This is the left half of a toy dinosaur's tail, which curls down, back and up again. It swings ±10° on a carrier inside the trunk. Datum: the carrier's pivot, 118 mm over the floor; the tail's axis starts 35° below the horizontal.

The right half is PVC and has 2.4 mm holes, 5.5 deep, in the joint at 41.5 back / 34 down, 89.5 / 85 and 137.5 / 93 mm. The tip is 160 back and 84 down; nothing may touch the floor.

Along the axis the carrier offers a face at 7.9 mm and two hooks, 5 mm wide, that catch at 10.45 mm. The hooks' arms reach 14.35 mm above and below the axis, and their barbs 15.25 mm. Two blades, 8 mm above and below, are 1.6 mm thick and 11.6 mm wide and reach to 24 mm. The trunk's opening is 42 mm wide inside and ends at 11.5 mm.

A child will hold the tip with 4 N. Yearly: 100,000.

Children grab tails and fall on them, so this one should give and not snap: soft PVC, injection moulded with a 2.3 mm wall. It parts on the mid plane, which suits the curl, and the same material on both sides makes a sound glue joint. Three 2.4 mm pins line the halves up while the glue sets.

The root wall starts 8 mm behind the pivot. Its 2.3 mm fit between the carrier's face and hooks with little play, and notches let the hooks pass and snap behind it.

Hooks alone would let the tail wag loosely. The blades therefore pass through a second notched wall, a rib 21 mm behind the pivot. Root and rib together take the sideways force about 12 mm apart.

The root is about 37 mm wide, so it can swing inside the trunk's 42 mm opening.

The part in build123d (millimetres):

```python
"""Tail left. The curled tail is made in two halves, since it cannot be blown from a straight tube.

X runs back, Y up from the floor and Z out of the left flank, with the joint on Z = 0. The carrier's pivot, the brief's datum, lies at TAIL_PIVOT.
"""

import functools
import math
from bisect import bisect
from itertools import accumulate
from build123d import *

RIB = 1.2
DRAFT, FIT_DRAFT, SKIN_DRAFT = 1.0, 0.6, 2.0
SHUT_DRAFT = 3  # of a window's sides, where core and cavity shut on each other
LEAD = 0.3
SKIRT = 2.5
PIN = 2.4
PIN_LENGTH = 4
PIN_BOSS = 4.6
TAIL_PIVOT = (50.5, 118)
TAIL_HEADING = -35
TAIL_ROOT = 8
TAIL = [(64, 141, 35, 99, 18, 2.1, 2.1), (80, 129, 51, 87, 18.5, 2.1, 2.1), (101, 108, 75, 69, 18, 2.1, 2.1), (127, 74, 105, 41, 16, 2.1, 2.1), (151, 42, 137, 17, 12, 2.1, 2.1),
        (170, 33, 168, 11, 10, 2.1, 2.1), (188, 34, 192, 16, 8, 2.1, 2.1), (203, 38, 208, 25, 6, 2.1, 2.1), (211, 34, 211, 34, 0, 2.1, 2.1)]
GRAIN, GRAIN_HEIGHT = 3.6, 0.5
TAIL_WALL, TAIL_CORNER, TAIL_RIB, TAIL_PINS = 2.3, 3.2, 21, [(92, 84), (140, 33), (188, 25)]
BLADE_SEAT = (9, 6)
HOOK_SEAT = (14.5, 2.8)


def polar(length, angle, start=(0, 0)):
    return start[0] + length * math.cos(math.radians(angle)), start[1] + length * math.sin(math.radians(angle))


def contour(corners, grow=0.0, z=0.0):
    """The edges of a closed line through corners (x, y) or (x, y, radius), moved outward by grow."""
    points = [Vector(c[0], c[1], z) for c in corners]
    sense = math.copysign(1, sum(a.X * b.Y - a.Y * b.X for a, b in zip(points, points[1:] + points[:1])))
    bends = []
    for k, corner in enumerate(corners):
        come, go = (points[k] - points[k - 1]).normalized(), (points[(k + 1) % len(points)] - points[k]).normalized()
        turn = math.atan2(come.cross(go).Z, come.dot(go))
        out = (come + go).cross(Vector(0, 0, sense)).normalized()
        tip, bulge = points[k] + out * (grow / math.cos(turn / 2)), math.copysign(1, turn * sense)
        radius = max(corner[2] + grow * bulge, 0.2) if len(corner) > 2 and corner[2] else 0
        back = radius * math.tan(abs(turn) / 2)
        bends.append((tip - come * back, tip - out * (bulge * radius * (1 / math.cos(turn / 2) - 1)), tip + go * back))
    edges = []
    for (a, crown, b), (c, _, _) in zip(bends, bends[1:] + bends[:1]):
        edges += [Edge.make_three_point_arc(a, crown, b)] if (b - a).length > 1e-6 else []
        edges += [Edge.make_line(b, c)] if (c - b).length > 1e-4 else []
    return edges


def slab(corners, z0, z1, draft=DRAFT, grow=0.0):
    """An extrusion from z0 to z1 that narrows by the draft angle; a negative one widens it."""
    start = contour(corners, grow, z0)
    if not draft:
        return Solid.extrude(Face(Wire(start)), (0, 0, z1 - z0))
    end = contour(corners, grow - abs(z1 - z0) * math.tan(math.radians(draft)), z1)
    sides = [Face(Wire.make_polygon([a @ 0, a @ 1, b @ 1, b @ 0])) if a.geom_type == GeomType.LINE else Shell.make_loft([Wire([a]), Wire([b])], ruled=True).face() for a, b in zip(start, end)]
    return Solid(Shell([Face(Wire(start)), *sides, Face(Wire(end))]))


def oblong(x0, x1, y0, y1, radius=0):
    return [(x0, y0, radius), (x1, y0, radius), (x1, y1, radius), (x0, y1, radius)]


def spun(profile, at=(0, 0)):
    """A solid of revolution about the upright through at, from (radius, z) points."""
    return Solid.revolve(Face(Wire.make_polygon([(at[0] + r, at[1], z) for r, z in profile])), 360, Axis((*at, 0), (0, 0, 1)))


def post(at, d, tip, root, draft=DRAFT, lead=0.0):
    """A boss, peg or core pin, d across at its tip, that widens to its root; lead chamfers the tip."""
    way, r = math.copysign(1, root - tip), d / 2
    nose = [(r - lead, tip), (r, tip + way * lead)] if lead else [(r, tip)]
    return spun([(0, tip), *nose, (r + (abs(root - tip) - lead) * math.tan(math.radians(draft)), root), (0, root)], at)


def spaced(samples, count, gap):
    """count of the samples' tuples at even steps, as gap measures them."""
    run = [0, *accumulate(gap(a, b) for a, b in zip(samples, samples[1:]))]
    spots = [(min(bisect(run, s := run[-1] * k / (count - 1)), len(run) - 1), s) for k in range(count)]
    return [tuple(u + (v - u) * (s - run[i - 1]) / (run[i] - run[i - 1]) for u, v in zip(samples[i - 1], samples[i])) for i, s in spots]


def stations(rows, shut, count):
    """The rows, blended by a spline. A shut end is a row of no size, which closes as a dome."""
    def before(end, inner, dome):
        return (*inner[2:4], *inner[:2], -inner[4], *inner[5:]) if dome else tuple(2 * u - v for u, v in zip(end, inner))

    rows = [before(rows[0], rows[1], shut[0]), *rows, before(rows[-1], rows[-2], shut[1])]
    fine = [tuple(b + t * (c - a + t * (2 * a - 5 * b + 4 * c - d + t * (3 * (b - c) + d - a))) / 2 for a, b, c, d in zip(*rows[k:k + 4]))
            for k in range(len(rows) - 3) for t in (i / 40 for i in range(40))] + [rows[-2]]
    fine = fine[4 * shut[0]:len(fine) - 4 * shut[1]]
    return spaced(fine, count, lambda a, b: math.dist(a[:5], b[:5]))


def arch(row, count, whole):
    """Points over a row, from its first edge to its second: all round, or down to a skirt below the parting."""
    xa, ya, xb, yb, height, full_a, full_b = row[:7]
    half, lean, fine = math.dist((xa, ya), (xb, yb)) / 2, 0 if whole else math.tan(math.radians(SKIN_DRAFT)), []
    for k in range(121):
        c, s = math.cos(k * math.pi / 120), math.sin(k * math.pi / 120)
        full = full_a if c > 0 else full_b
        r = (abs(c) ** full + abs(s) ** full) ** (-1 / full)
        fine.append(((half - lean * height * r * s) * r * c, height * r * s))
    if whole:
        points = spaced(fine, count + 1, math.dist)[1::2]
        points += [(s, -h) for s, h in points[::-1]]
    else:
        points = [(half + lean * SKIRT, -SKIRT), *spaced(fine, count - 2, math.dist), (-half - lean * SKIRT, -SKIRT)]
    return [Vector((xa + xb) / 2 + (xa - xb) / 2 * s / half, (ya + yb) / 2 + (ya - yb) / 2 * s / half, h + sum(row[7:])) for s, h in points]


def ramp(value, start, end):
    t = min(max((value - start) / (end - start), 0), 1)
    return t * t * (3 - 2 * t)


def grain(u, v):
    """The height of the pebbled skin: three waves, a little uneven, that cross in a honeycomb."""
    u, v = u + 0.5 * math.sin(v / 3 + u / 7), v + 0.5 * math.sin(u / 3 - v / 6)
    return GRAIN_HEIGHT / 4.5 * sum(math.cos(2 * math.pi * (u * c + v * s) / (0.87 * GRAIN)) for c, s in (polar(1, angle) for angle in (15, 135, 255)))


def curve(points):
    """A smooth line along control points."""
    return Edge.make_bspline(points, [0, 0, 0, *range(len(points) - 2), *[len(points) - 3] * 3], 3)


def skin(rows, grid, shut=(False, False), wall=0.0, whole=False, shear=None, relief=None, rings=None):
    """A smooth body lofted over rows on the XY plane, in grid = (sections, points a section): its upper half, or the whole.
    With wall it is the room inside. shear(point) moves the body; relief(point, along, over) then moves its surface;
    rings(along) swells a whole body square to its middle line."""
    rows = stations(rows, shut, grid[0])
    net = [[shear(p) if shear else p for p in arch(row, grid[1], whole)] for row in rows]
    if wall:
        def normal(i, j):
            after, before = ((j + 1) % grid[1], j - 1) if whole else (min(j + 1, grid[1] - 1), max(j - 1, 0))
            return (net[min(i + 1, grid[0] - 1)][j] - net[max(i - 1, 0)][j]).cross(net[i][after] - net[i][before]).normalized()

        line = net[grid[0] // 2]
        inward = wall * math.copysign(1, normal(grid[0] // 2, grid[1] // 4).dot(sum(line, Vector()) / len(line) - line[grid[1] // 4]))
        net = [[p + normal(i, j) * inward for j, p in enumerate(line)] for i, line in enumerate(net)]
    if relief:
        along = [0, *accumulate((a[grid[1] * 2 // 3] - b[grid[1] * 2 // 3]).length for a, b in zip(net, net[1:]))]
        net = [[relief(p, along[i], (grid[1] - j) * (line[2] - line[3]).length) for j, p in enumerate(line)] for i, line in enumerate(net)]
    if rings:
        spine = [sum(line, Vector()) / len(line) for line in net]
        along = [0, *accumulate((b - a).length for a, b in zip(spine, spine[1:]))]
        ways = [(spine[min(i + 1, grid[0] - 1)] - spine[max(i - 1, 0)]).normalized() for i in range(grid[0])]
        net = [[p + (p - middle).normalized() * rings(s + (p - middle).dot(way)) for p in line] for line, middle, s, way in zip(net, spine, along, ways)]
    for end in (0, -1):
        square = Vector(rows[end][1] - rows[end][3], rows[end][2] - rows[end][0]).normalized()
        level = sum(p.dot(square) for p in net[end]) / grid[1]
        net[end] = [p + square * (level - p.dot(square)) for p in net[end]]
    if whole:
        half = grid[1] // 2
        sides = [((line[-1] + line[0]) / 2, (line[half - 1] + line[half]) / 2) for line in net]
        return Solid.make_loft([Wire([curve([a, *line[:half], b]), curve([b, *line[half:], a])]) for line, (a, b) in zip(net, sides)])
    return Solid.make_loft([Wire([curve(line), Edge.make_line(line[-1], line[0])]) for line in net])


def raised(point, height):
    """The point, lifted along the pull; the lift fades out at the parting."""
    return point + Vector(0, 0, height * ramp(point.Z, 1, 9))


def toward(angle):
    return Vector(*polar(1, angle))


def frame(origin, angle):
    """Turns (along, across, ...) of a slanted frame into the side frame."""
    return lambda along, across, *more: (*polar(across, angle + 90, polar(along, angle, origin)), *more)


def below(z=0.0):
    """All that lies under a level."""
    return Solid.make_box(900, 900, 60, Plane((-450, -450, z - 60)))


at_tail = frame(TAIL_PIVOT, TAIL_HEADING)  # from the pivot: back along the tail's axis, and up square to it


def boxed(at, a0, a1, b0, b1, radius=0):
    return [at(*corner) for corner in oblong(a0, a1, b0, b1, radius)]


def rim_pins(places):
    """Tapered pins, which draw tight in the holes of the other half."""
    return [post(c, PIN, -PIN_LENGTH, 0.5, FIT_DRAFT, LEAD) for c in places]


def tail_mouth():
    """Notches in the tail's root and in the rib behind it, for the carrier's blades and hooks."""
    return [slab(boxed(at_tail, TAIL_ROOT - 1, end, -half, half), width, -1, -SHUT_DRAFT, -0.06) for (half, width), end in ((BLADE_SEAT, TAIL_RIB + 3), (HOOK_SEAT, TAIL_ROOT + TAIL_WALL + 1))]


def tail_relief(p, along, over):
    return raised(p, ramp(along, 17, 24) * grain(over, along))


@functools.cache
def tail_body(wall=0.0):
    """The left half of the tail, or the room in it."""
    with BuildPart() as part:
        add(skin(TAIL, (30, 30), (False, True), wall) if wall else skin(TAIL, (150, 50), (False, True), relief=tail_relief))
        add(slab(boxed(at_tail, -40, TAIL_ROOT + wall - 0.05, -50, 50), -5, 40, -FIT_DRAFT), mode=Mode.SUBTRACT)
        root = part.faces().filter_by(lambda f: f.geom_type == GeomType.PLANE and f.normal_at().dot(toward(TAIL_HEADING)) < -0.99).sort_by(SortBy.AREA)[-1]
        fillet(root.edges().sort_by(SortBy.LENGTH)[-1], TAIL_CORNER - wall)
        if wall:
            add([slab(boxed(at_tail, TAIL_RIB, TAIL_RIB + RIB, -40, 40), -5, 30, -FIT_DRAFT), *(post(c, PIN_BOSS, -5, 30, FIT_DRAFT) for c in TAIL_PINS)], mode=Mode.SUBTRACT)
        else:
            add(below(), mode=Mode.SUBTRACT)
    return part.part


with BuildPart() as part:
    add(tail_body())
    add([tail_body(TAIL_WALL), *tail_mouth()], mode=Mode.SUBTRACT)
    add(rim_pins(TAIL_PINS))

result = part.part
```
